The roof of a laboratory shaker is a single steel sheet, 1 mm thick and over a metre wide. It needs stiffeners beneath it, or it will sag and drum. Three are planned, at 270 mm spacing, each running from front to rear. Depths count from the cabinet's front, heights from the bench.

- The roof sheet's flat underside is at 649 mm.
- Soft foam on top of the heated chamber reaches up to 634 mm and may be touched.
- In front, a ledge under the roof ends at a depth of 50 mm. Behind, an upright sheet begins at 641 mm.
- The roof must stay free of holes above the chamber.
- Worst load: a hand leaning on the roof over one stiffener, taken as 200 N.
- The space is closed, but can be damp.
- 2,400 pieces a year.

Only 15 mm of height is free, so the stiffener is a steel box section laid flat: 30 x 15 x 1.5 mm, S235, sawn to 588 mm. That leaves 2 mm to the front ledge and 1 mm to the sheet behind.

The wide side goes up because the part is bonded. It gives the adhesive a flat band about 26 mm wide, and the roof needs no holes there.

With 200 N at mid-length, the moment is 200 x 588 / 4 = 29,400 N mm. On a section modulus of about 580 mm³ that makes 50 MPa, and the bar bends by about 0.9 mm even if the foam gives no help. The adhesive holds its ends to the roof sheet, which passes the load on in front and behind.

It is zinc plated against the damp. The open ends let the plating bath in and out, but little zinc settles more than a few centimetres inside. The middle of the bore may rust slowly; at 50 MPa the 1.5 mm wall can spare some steel. There are no holes, so it fits either way round in all three places.

The part in CadQuery (millimetres):

```python
"""Rafter: the stiffener under the roof.

Y is the depth from the cabinet's front. Z = 0 is the bar's mid-height, 641.5 mm above the bench.
"""

import cadquery as cq

RAFTER = (30, 15)
RAFTER_WALL = 1.5
ROOF_LEDGE = 50
BULKHEAD_Y = 641


def tube(w, h, wall, radius, span):
    plane = cq.Workplane("XZ", origin=(0, span[0], 0))
    length = span[1] - span[0]
    outer = plane.rect(w, h).extrude(-length).edges("|Y").fillet(radius)
    bore = (
        plane.rect(w - 2 * wall, h - 2 * wall)
        .extrude(-length)
        .edges("|Y")
        .fillet(radius - wall)
    )
    return outer.cut(bore)


result = tube(*RAFTER, RAFTER_WALL, 2, (ROOF_LEDGE + 2, BULKHEAD_Y - 1))
```
